On the printer's rising gantry, a 23 mm bundle of cables climbs from under a side beam to a trough above it. It needs a support on the beam's outer face. Take heights from the middle of the beam's lower slot, which is 8.2 mm wide, and distances outward from that face. The trough's floor is 234 mm up. At the rear end of their travel, a carriage and the end of the cross beam pass this spot between 64 and 227 mm up, standing out as much as 9 mm. The fixed frame, which the gantry rises through, begins 52 mm out. Reckon with a pull of 20 N on the cables, 200 mm up and in any direction. The chamber is warm and dry. We build 120 machines a year, with one of these in each.

The cables must pass between moving parts, up to 9 mm out, and a frame at 52 mm. A strip of 3 mm DC01, 40 mm wide, is laser cut, folded and powder coated black.

Two 5.5 mm holes in its foot, 20 mm apart along the slot, keep it from turning. Above the foot the strip steps out by 19 mm, well below the carriage. That leaves 10 mm to the passing parts. With the cables on the outer face, strip and bundle reach 19 + 3 + 23 = 45 mm, 7 mm short of the frame.

Pairs of slots at 70 and 200 mm take the ties. The strip ends at 212 mm, so the cables can bend over into the trough. A pull of 20 N at the upper tie gives 20 x 200 / (29 x 3² / 6) = 92 MPa across the screw holes; DC01 yields at about 140 MPa.

The part in CadQuery (millimetres):

```python
"""Cable mast. Stands on the left Y beam's lower slot, and holds the cables clear of the X beam's end on their way up to the trough."""

import math

import cadquery as cq
from cadquery.selectors import NearestToPointSelector

SIDES = (-1, 1)
CLEARANCE = {3: 3.4, 4: 4.5, 5: 5.5, 6: 6.6, 8: 9}
TIE_BRIDGE = 12
TIE_SLOT = (8, 5)
ARM_T = 3
MAST_W = 40
MAST_JOG = 19
MAST_PITCH = 20
MAST_TIES = (70, 200)

# The section of a folded sheet. The points follow one face, and then return along the other.
top = MAST_TIES[-1] + 12
shift = ARM_T * math.tan(math.atan2(MAST_JOG, 50 - 20) / 2)
near = [(0, -12), (0, 20), (-MAST_JOG, 50), (-MAST_JOG, top)]
far = [(-ARM_T, -12), (-ARM_T, 20 - shift), (-MAST_JOG - ARM_T, 50 - shift), (-MAST_JOG - ARM_T, top)]


def bend(a, b):
    """Selects the bend edges at two points of the section."""
    return NearestToPointSelector((a[0], 0, a[1])) + NearestToPointSelector((b[0], 0, b[1]))


mast = (
    cq.Workplane("XZ")
    .polyline(near + far[::-1])
    .close()
    .extrude(MAST_W / 2, both=True)
    .edges(bend(far[1], near[2]))
    .fillet(ARM_T)
    .edges(bend(near[1], far[2]))
    .fillet(2 * ARM_T)
)

holes = (
    cq.Workplane("YZ")
    .pushPoints([(s * MAST_PITCH / 2, 0) for s in SIDES])
    .circle(CLEARANCE[5] / 2)
    .extrude(-ARM_T)
)

# Pairs of slots. A cable is tied to the bridge between them.
tie_slots = (
    cq.Workplane("YZ", origin=(-MAST_JOG, 0, 0))
    .pushPoints([(s * (TIE_BRIDGE + TIE_SLOT[1]) / 2, z) for z in MAST_TIES for s in SIDES])
    .rect(TIE_SLOT[1], TIE_SLOT[0])
    .extrude(-ARM_T)
)

result = mast.cut(holes).cut(tie_slots)
```
